- Fairs a drone's left tail fin into its boom and holds the fixed half of the latch that keeps the fin on.
- Datum: the fin's leading edge at its root face. That face is 62 mm out from the boom's middle plane, measured along the fin, which rises at 39 degrees.
- Fin section: 282 mm chord, 25 mm thick, 14 mm thick at the hinge line 179 mm back. A separate fairing continues behind that line.
- The boom is 64 x 67 mm (width x height) at 44 back, and 52 x 52 at 194 back. The fin's chord plane crosses the boom's middle plane 24 mm above the boom's underside at 44 back, and 22 mm above it at 194 back.
- Two 7.9 mm carbon rods pass through at 52 and 157 back, into blocks in the boom.
- A 10 mm round connector, 14 mm long, sits in the root face at 92 back.
- The latch's keeper has two 2.9 mm tapping screws, 10 mm apart, centred 74 back on the upper side, about 14 mm inboard of the face. It pulls with 50 N.
- Outdoors, to 70 °C. 150 a year.

One end must fit a round boom at an angle and the other an aerofoil, so every section differs. At 150 a year I print it, in ASA for sun and heat, standing on the flat face that meets the fin. That puts the best surface at the visible joint.

The shell is hollow with 2.4 mm walls, and 1.6 mm at the root face. It stays solid in three bands. Two are 14 mm wide and surround the rods' 8.2 mm bores, so that each rod is glued along its way through. The third is 18 mm wide, under the keeper. It gives the tapping screws 10 mm deep pilot holes of 2.4 mm, so the latch's 50 N doesn't hang on a thin wall.

The foot is cut to the boom's surface with 0.15 mm for glue, and its edge has a 0.7 mm chamfer. The connector enters through a 10.2 mm hole in the root face, with open room behind it for the lead.

The part in build123d (millimetres):

```python
"""Left fin root, drawn as the right one and mirrored.

The datum, the fin's leading edge at its root face, lies at (-62, -806, 0). The fin runs toward -x, y points forward and z out of the fin's upper side.
"""

import math
from bisect import bisect
from functools import cache
from build123d import *

BOND = 0.15  # glue line at a skin
PROUD = 0.3  # bedding of sealant or foam tape on the free side of a formed skin
PLAY = 0.2  # of a slot over its tab, and of a hole over a bonded tube
POD = [
    (-1100, 19, 263, 301, 2.0),
    (-1000, 26, 258, 310, 2.0),
    (-850, 32, 256, 323, 2.1),
    (-680, 41, 250, 341, 2.2),
    (-530, 54, 231, 361, 2.4),
    (-360, 80, 194, 387, 2.7),
    (-240, 99, 161, 405, 2.9),
    (-140, 111, 137, 417, 3.0),
    (-50, 116, 124, 424, 3.0),
    (50, 118, 120, 420, 3.0),
    (150, 116, 124, 400, 3.0),
    (240, 106, 138, 372, 2.8),
    (328, 87, 160, 342, 2.6),
    (385, 69, 177, 312, 2.3),
    (430, 48, 195, 282, 2.1),
    (462, 22, 216, 260, 2.0),
]
POD_DRAFT = 3
TAIL_Y, NOSE_Y = POD[0][0], POD[-1][0]
BOOM_Y = -770  # joint between pod and tail boom
EDGE = 1.6
PLUG_D = 10
FIN_Z, DIHEDRAL = 280, 39
FIN_START, FIN_ROOT, FIN_END = 12, 62, 475
FIN_HINGE_Y, FIN_TRAIL_Y = -985, -1088
FIN_LEADING = [(FIN_ROOT, -806), (FIN_END, -900)]
FIN_THICK = 0.045
FIN_AT_HINGE = 7
FIN = Pos(0, 0, FIN_Z) * Rot(0, -DIHEDRAL, 0)
FIN_TUBES = (-858, -963)
FIN_TUBE = (10, 8)
FIN_PLUG_Y, FAIRING_WALL = -898, 2.4
LATCH_SEAM = 25.5
LATCH_BAR = (33, 3)
LATCH_SPAN = 40
LATCH_SCREWS = 10
FIN_LATCH_Y = -880


def blend(rows, at):
    """The row at that station, on smooth curves through the rows that never overshoot them."""
    rates = [[(v - u) / (b[0] - a[0]) for u, v in zip(a, b)] for a, b in zip(rows, rows[1:])]
    slopes = [rates[0], *([2 * p * q / (p + q) if p * q > 0 else 0 for p, q in zip(a, b)] for a, b in zip(rates, rates[1:])), rates[-1]]
    k = min(max(bisect([r[0] for r in rows], at) - 1, 0), len(rows) - 2)
    h = rows[k + 1][0] - rows[k][0]
    t = (at - rows[k][0]) / h
    return [(1 + 2 * t) * (1 - t) ** 2 * a + t * (1 - t) ** 2 * h * p + t * t * (3 - 2 * t) * b + t * t * (t - 1) * h * q for a, b, p, q in zip(rows[k], rows[k + 1], slopes[k], slopes[k + 1])][1:]


def spaced(start, end, count):
    return [start + (end - start) * k / (count - 1) for k in range(count)]


def curve(points):
    """A spline with even parameters, so that the sections of a loft match point for point."""
    return Edge.make_spline([Vector(p) for p in points], parameters=list(range(len(points))))


def closed(*runs):
    """A closed wire: a spline through each run of points, and lines from run to run."""
    edges = []
    for run, after in zip(runs, runs[1:] + runs[:1]):
        if len(run) > 1:
            edges.append(curve(run))
        if (Vector(run[-1]) - Vector(after[0])).length > 1e-6:
            edges.append(Edge.make_line(run[-1], after[0]))
    return Wire(edges)


def pod_point(y, angle):
    """The pod's right skin at station y; the angle runs from 0 at the belly to 180 on top."""
    width, belly, top, n = blend(POD, y)
    c, s = -math.cos(math.radians(angle)), math.sin(math.radians(angle))
    r = (abs(c) ** n + abs(s) ** n) ** (-1 / n)
    x = width * r * s
    return Vector(x, y, (top + belly) / 2 + ((top - belly) / 2 - x * math.tan(math.radians(POD_DRAFT))) * r * c)


def pod_normal(y, angle):
    round_it = pod_point(y, min(angle + 0.1, 180)) - pod_point(y, max(angle - 0.1, 0))
    return (pod_point(y + 0.5, angle) - pod_point(y - 0.5, angle)).cross(round_it).normalized()


def pod_inside(y, angle, depth):
    """The point at station y that lies that deep under the skin."""
    n = pod_normal(y, angle)
    p = pod_point(y, angle) - Vector(n.X, 0, n.Z) * (depth / (n.X**2 + n.Z**2))
    return Vector(p.X if 0 < angle < 180 else 0, y, p.Z)


def pod_section(y, depth=0.0):
    return [pod_inside(y, angle, depth) for angle in spaced(0, 180, 19)]


def both_sides(run):
    return closed(run, [Vector(-p.X, p.Y, p.Z) for p in run[::-1]])


def pod_body(start, end, depth=0.0, past=0.0, whole=False):
    """The pod between two stations, that deep under the skin: all round, or its right half, which may reach past the middle plane."""
    wires = []
    for t in spaced(0, 1, round((end - start) / 30) + 5):
        share = math.sin(1.2 * t) / math.sin(1.2) if end >= NOSE_Y else t  # closer together toward the nose
        run = pod_section(start + (end - start) * share, depth)
        lean = past * math.tan(math.radians(POD_DRAFT))
        beyond = [[run[-1] + (-past, 0, lean)], [run[0] + (-past, 0, -lean)]] if past else []
        wires.append(both_sides(run) if whole else closed(run, *beyond))
    return Solid.make_loft(wires)


def foil(s):
    """Half thickness of a four-digit aerofoil at share s of its chord; 1 at the crown."""
    return 2.969 * math.sqrt(s) - 1.26 * s - 3.516 * s**2 + 2.843 * s**3 - 1.015 * s**4


def flank(lead, hinge, trail, thick, at_hinge, depth=0.0, stop=None, count=15):
    """(y, height) along one side of an aerofoil from its nose to the hinge line or to stop, that deep under the skin."""
    chord = lead - trail
    knee = (lead - hinge) / chord

    def point(u):
        s = u * u
        return Vector(lead - s * chord, math.copysign(thick * chord * foil(s), u) + (at_hinge - thick * chord * foil(knee)) * (s / knee) ** 2)

    last = hinge if stop is None else stop
    points = []
    for u in spaced(0, math.sqrt((lead - last) / chord), count):
        way = (point(u + 1e-4) - point(u - 1e-4)).normalized()
        points.append(point(u) + Vector(-way.Y, way.X) * depth)
    points[-1] += way * ((last - points[-1].X) / way.X)
    return [(p.X, p.Y if k else 0) for k, p in enumerate(points)]


def fin_flank(x, side, depth=0.0, stop=None):
    return [Vector(x, y, side * z) for y, z in flank(blend(FIN_LEADING, x)[0], FIN_HINGE_Y, FIN_TRAIL_Y, FIN_THICK, FIN_AT_HINGE, depth, stop)]


def on_panel(flank_at, x, y, side, depth=0.0):
    """The tangent plane of a wing or fin at x, y; its normal points out of the skin."""
    p, along, across = (flank_at(x + dx, side, depth, y + dy)[-1] for dx, dy in ((0, 0), (1, 0), (0, 1)))
    return Plane(p, along - p, (along - p).cross(across - p) * side)


def aerofoil(x, lead, knee, trail, crowns, at_knee, edge=EDGE, rise=0.0, depth=0.0):
    """A closed section: curved from its nose to the knee, then straight to the trailing edge."""
    runs = {side: [Vector(x, y, rise + side * z) for y, z in flank(lead, knee, trail, crowns[side] / (lead - trail), at_knee[side], depth)] for side in (1, -1)}
    return closed(runs[1], *([Vector(x, trail + depth, rise + side * (edge / 2 - depth))] for side in (1, -1)), runs[-1][::-1])


def printed_foil(x, lead, knee, trail, crowns, at_knee, rise=0.0, wall=0.0):
    """The section of a printed tip or root, or the room inside its wall."""
    if not wall:
        return aerofoil(x, lead, knee, trail, crowns, at_knee, rise=rise)
    solid = min(2 * wall / (at_knee[1] + at_knee[-1] - EDGE), 0.7)
    middle = (at_knee[1] - at_knee[-1]) / 2 * solid
    inner = [{s: v - wall - s * middle for s, v in heights.items()} for heights in (crowns, at_knee)]
    return aerofoil(x, lead - 3 * wall, knee, trail + (knee - trail) * solid, *inner, rise=rise + middle)


def fin_foil(x, lead, size=1.0, wall=0.0):
    """A section of the fin's root or tip; the tip thins by size."""
    first = blend(FIN_LEADING, min(max(x, FIN_ROOT), FIN_END))[0]
    knee = FIN_TRAIL_Y + (FIN_HINGE_Y - FIN_TRAIL_Y) * min((lead - FIN_TRAIL_Y) / (first - FIN_TRAIL_Y), 1)
    return printed_foil(x, lead, knee, FIN_TRAIL_Y, dict.fromkeys((1, -1), FIN_THICK * (first - FIN_TRAIL_Y) * size), dict.fromkeys((1, -1), FIN_AT_HINGE * size), wall=wall)


def slab(x=(-999, 999), y=(-1999, 1999), z=(-999, 999)):
    """A block between those limits."""
    return Solid.make_box(x[1] - x[0], y[1] - y[0], z[1] - z[0], Plane((x[0], y[0], z[0])))


def bore(at, way, d, depth):
    """The room of a hole that is drilled from that point."""
    return Solid.make_cylinder(d / 2, depth, Plane(at, z_dir=way))


CUT = Mode.SUBTRACT


def inward(plane):
    return Plane(plane.origin, -plane.x_dir, plane.z_dir)


def on_fin_root(x, depth=0.0):
    flat = inward(on_panel(fin_flank, FIN_ROOT, FIN_LATCH_Y, 1))
    return flat.offset(0.05 - depth).shift_origin(flat.offset(0.05 - depth).origin + flat.x_dir * (FIN_ROOT - x))


def latch_seats(latch, keeper_at, station, way):
    """Seats of a latch and of its keeper, which is shifted until its hook bears on the latch's bar."""
    bar = latch.from_local_coords((LATCH_BAR[0], 0, LATCH_BAR[1]))
    for _ in range(5):
        station += way * (keeper_at(station).to_local_coords(bar).X - LATCH_BAR[0] + LATCH_SPAN)
    return latch, keeper_at(station)


FIN_LATCH = latch_seats(inward(on_panel(fin_flank, FIN_ROOT + LATCH_SEAM, FIN_LATCH_Y, 1, -PROUD)), on_fin_root, FIN_ROOT - 14, -1)


def latch_holes(*seats):
    """(point, direction) of the screws of these seats."""
    return [(seat.from_local_coords((0, y, 1.5)), -seat.z_dir) for seat in seats for y in (-LATCH_SCREWS / 2, LATCH_SCREWS / 2)]


def fin_fairing(wall=0.0):
    """Fairs the fin into the boom; with a wall, the room inside it."""
    stations = [(FIN_START, FIN_LEADING[0][1] + 14), (FIN_ROOT, FIN_LEADING[0][1])]
    body = Solid.make_loft([fin_foil(x - 1.6 * bool(wall), lead, wall=wall) for x, lead in stations], ruled=True)
    return body if wall else body - FIN.inverse() * pod_body(TAIL_Y, BOOM_Y, -BOND, 5)


@cache
def make_right_fin_root():
    """Takes the fin's joiners, plug and latch keeper. The fairing is printed in two lengths"""
    webs = [slab(y=(y - half, y + half)) for y, half in (*((y, FIN_TUBE[1] - 1) for y in FIN_TUBES), (FIN_LATCH_Y, LATCH_SCREWS - 1))]
    room = fin_fairing(FAIRING_WALL) - webs
    with BuildPart() as root:
        add(fin_fairing() & slab(y=(FIN_HINGE_Y, 0)))
        saddle = min(root.faces(), key=lambda face: face.center().X)
        chamfer(saddle.edges().filter_by(lambda edge: edge.center().Y > FIN_HINGE_Y + 1), 0.7)
        add(room, mode=CUT)
        add([bore((0, y, 0), (1, 0, 0), FIN_TUBE[1] + PLAY, 99) for y in FIN_TUBES], mode=CUT)
        add([bore((FIN_ROOT - 3, FIN_PLUG_Y, 0), (1, 0, 0), PLUG_D + PLAY, 4), *(bore(at, way, 2.4, 12) for at, way in latch_holes(FIN_LATCH[1]))], mode=CUT)
    return root.part


piece = make_right_fin_root()

result = piece.mirror(Plane.YZ)
```
